- Carries a robot's electronics upright between two posts; 20 a year, indoors, about 2 kg of units.
- Datum: tray's middle, x to the right as seen from the rear, y up.
- Posts: M4 inserts at x ±100, y -205, 0, 205.
- Rear side, circuit boards on M3 standoffs. Middle, then hole offsets: (0, -155) ±85, ±55; (0, -40) ±75, ±45; (0, 55) ±75, ±30; these three also have holes at mid-width. (-35, 140) ±40, ±30; (49, 140) ±26, ±30.
- Front side, mini-ITX computer on M3 standoffs: (78.7, 146.8), (-78.8, 124), (78.7, -8.1), (-78.8, -8.1).
- Front side, two converters, an amplifier and a hub, M3: x ±44, y -197, -133, -87, -23. The converters get warm.
- Cables must cross from front to rear near the top.

Using both faces keeps everything on one plate, 220 x 440, which just covers the posts and can be wired on the bench.

It is a flat laser-cut blank of 5052 aluminium. At 3.04 mm it gives an M3 thread six turns, so all 38 fixing holes are tapped straight into it and no nut is needed on the crowded far side. The plate also spreads the heat of the converters that lie against it. Steel would take the threads too, but at nearly three times the weight.

Six clearance holes take the M4 screws to the posts, and with a fixing at mid-height the plate needs no folded edges. Two slots of 60 x 24 at the top pass the cables through, clear of the boards and the computer. Everything is in one outline, so the pattern comes from the laser and only the tapping follows. The program draws the 38 threaded holes at the thread's full 3 mm; for the laser they must be reduced to 2.5 mm, or the tap finds nothing to cut.

CAD program (FreeCAD, mm):

```python
"""Electronics tray."""

import FreeCAD as App
import Part
from FreeCAD import Vector

BOTH = (1, -1)
PLATE = 3.04
CLEAR = {3: 3.4, 4: 4.5, 5: 5.5, 6: 6.6, 8: 9}
POST_X = 100
RACK = (220, 440)
RACK_SCREW_YS = (-205, 0, 205)
BOARD_INSET = 5
BOARDS = {  # size and middle on the tray
    "Power board": ((180, 120), (0, -155)),
    "Drive board": ((160, 100), (0, -40)),
    "Joint board": ((160, 70), (0, 55)),
    "Sensor board": ((90, 70), (-35, 140)),
    "Light board": ((62, 70), (49, 140)),
}
COMPUTER, COMPUTER_Y = 170, 72
COMPUTER_HOLES = [(COMPUTER / 2 - x, y - COMPUTER / 2) for x, y in ((6.35, 10.16), (163.83, 33.02), (6.35, 165.1), (163.83, 165.1))]  # mini-ITX, from the corner at its ports
MODULE_PITCH = 64
MODULES = {  # size and middle on the tray
    "Computer converter": ((74, 52, 32), (-44, -165)),
    "Servo converter": ((60, 52, 22), (44, -165)),
    "Amplifier": ((74, 52, 22), (-44, -55)),
    "USB hub": ((60, 52, 16), (44, -55)),
}
RACK_CABLE_WAY, RACK_CABLE_WAYS = (60, 24), [(x * 50, 198) for x in BOTH]


def corners_of(size, middle=(0, 0)):
    return [(middle[0] + x * size[0] / 2, middle[1] + y * size[1] / 2) for x in BOTH for y in BOTH]


def grown(size, by):
    return size[0] + 2 * by, size[1] + 2 * by


def board_holes(name, middle=(0, 0)):
    w, h = grown(BOARDS[name][0], -BOARD_INSET)
    return corners_of((w, h), middle) + [(middle[0], middle[1] + s * h / 2) for s in BOTH if w > 100]


def hole(x, y, radius):
    return Part.makeCylinder(radius, PLATE, Vector(x, y, 0))


def slot(x, y, length, width):
    r = width / 2
    s = length / 2 - r
    wire = Part.Wire([
        Part.LineSegment(Vector(x - s, y - r, 0), Vector(x + s, y - r, 0)).toShape(),
        Part.Arc(Vector(x + s, y - r, 0), Vector(x + s + r, y, 0), Vector(x + s, y + r, 0)).toShape(),
        Part.LineSegment(Vector(x + s, y + r, 0), Vector(x - s, y + r, 0)).toShape(),
        Part.Arc(Vector(x - s, y + r, 0), Vector(x - s - r, y, 0), Vector(x - s, y - r, 0)).toShape(),
    ])
    return Part.Face(wire).extrude(Vector(0, 0, PLATE))


BOARD_POSTS = [p for name, (_, middle) in BOARDS.items() for p in board_holes(name, middle)]
COMPUTER_POSTS = [(x, COMPUTER_Y - y) for x, y in COMPUTER_HOLES]
MODULE_SCREWS = [(x, y + s * MODULE_PITCH / 2) for _, (x, y) in MODULES.values() for s in BOTH]
RACK_SCREWS = [(s * POST_X, y) for s in BOTH for y in RACK_SCREW_YS]

tray = Part.makeBox(*RACK, PLATE, Vector(-RACK[0] / 2, -RACK[1] / 2, 0))
tray = tray.makeFillet(5, [e for e in tray.Edges if e.BoundBox.ZLength > PLATE / 2])

cuts = [hole(x, y, CLEAR[4] / 2) for x, y in RACK_SCREWS]
cuts += [hole(x, y, 3 / 2) for x, y in BOARD_POSTS + COMPUTER_POSTS + MODULE_SCREWS]
cuts += [slot(x, y, *RACK_CABLE_WAY) for x, y in RACK_CABLE_WAYS]

result = tray.cut(cuts)
Part.show(result)
```
